This lever presses a rubber pad up against a rail to park an overhead carriage, and a hand strap pulls it off. From its 6 mm pivot pin, the pad (18 x 9.6 x 3 mm, squeezed by 0.5 mm) is centred 15 mm to one side under a rail whose underside is 10.5 mm up; a 14 mm spring, 42 mm long when fitted under a seat 50 mm up, pushes down with 129 N at 30 mm on the other side. The lever swings in a slot 10.4 mm wide that reaches 43 mm toward the strap and 45 mm toward the spring, and it must stop at 6 degrees on the slot's roof, 12.35 mm up; the 25 mm strap hangs on a 6 mm pin 75 mm out, centred 7.5 mm off the slot's middle, and may be yanked with 300 N. Build 100 a year.

The spring's 129 N at 30 mm gives 258 N on the pad at 15 mm. At the strap, 75 mm out, the same moment takes only 52 N, and 62 N when the spring is fully pressed.

The pad's top must stand 0.5 mm into the rail, so the lever's upper face lies 8 mm above the pivot, and I make it 16 mm high. It is 10 mm wide, for 0.2 mm of play on each side of the slot. The tail ends 42 mm from the pivot, where its upper corner meets the roof at 6 degrees.

Beyond the slot the lever widens to a yoke 36 mm across with a gap of 26 mm for the webbing, offset by 7.5 mm to suit the strap. Inner corners have 4.5 mm radii for the cutter.

The pivot hole is 6.1 mm, to turn, and the strap pin's 5.98 mm, to grip. A 300 N yank bends the section at the pivot with 22.5 N m, or 56 MPa. Milled 6061-T6 bears that easily.

The part in build123d (millimetres):

```python
"""Brake lever."""

from functools import cache
from build123d import *

Y = Vector(0, 1, 0)
CUT = Mode.SUBTRACT
PRESSED = -0.02
LEVER_W = 10
LEVER_H = 16
LEVER_TAIL = 42
LEVER_PULL = 75
PIVOT_D, PIVOT_PLAY, YOKE_W, YOKE_GAP, YOKE_Y, YOKE_X = 6, 0.1, 36, 26, 7.5, (56, 65, 82)  # the yoke's back, floor and end


def facing(point, axis, x_dir=None):
    """A place whose z points along axis."""
    return Location(Plane(point, x_dir=x_dir, z_dir=axis))


def lever_outline():
    """Seen from above, about the pivot; the strap hangs in the yoke at its end."""
    back, floor, end = YOKE_X
    with BuildSketch() as outline:
        with Locations((-LEVER_TAIL, 0)):
            Rectangle(LEVER_TAIL + back, LEVER_W, align=(Align.MIN, Align.CENTER))
        with Locations((back, YOKE_Y)):
            Rectangle(end - back, YOKE_W, align=(Align.MIN, Align.CENTER))
        with Locations((floor, YOKE_Y)):
            Rectangle(end - floor, YOKE_GAP, align=(Align.MIN, Align.CENTER), mode=CUT)
        fillet([v for v in outline.vertices() if abs(v.X - floor) < 0.1 or (abs(v.X - back) < 0.1 and abs(v.Y) < LEVER_W / 2 + 0.1)], 4.5)
    return outline.sketch


@cache
def make_brake_lever():
    with BuildPart() as lever:
        extrude(lever_outline(), LEVER_H / 2, both=True)
        for x, d in ((0, PIVOT_D + PIVOT_PLAY), (LEVER_PULL, PIVOT_D + PRESSED)):
            with Locations(facing((x, 0, 0), Y)):
                Hole(d / 2)
    return lever.part


result = make_brake_lever()
```
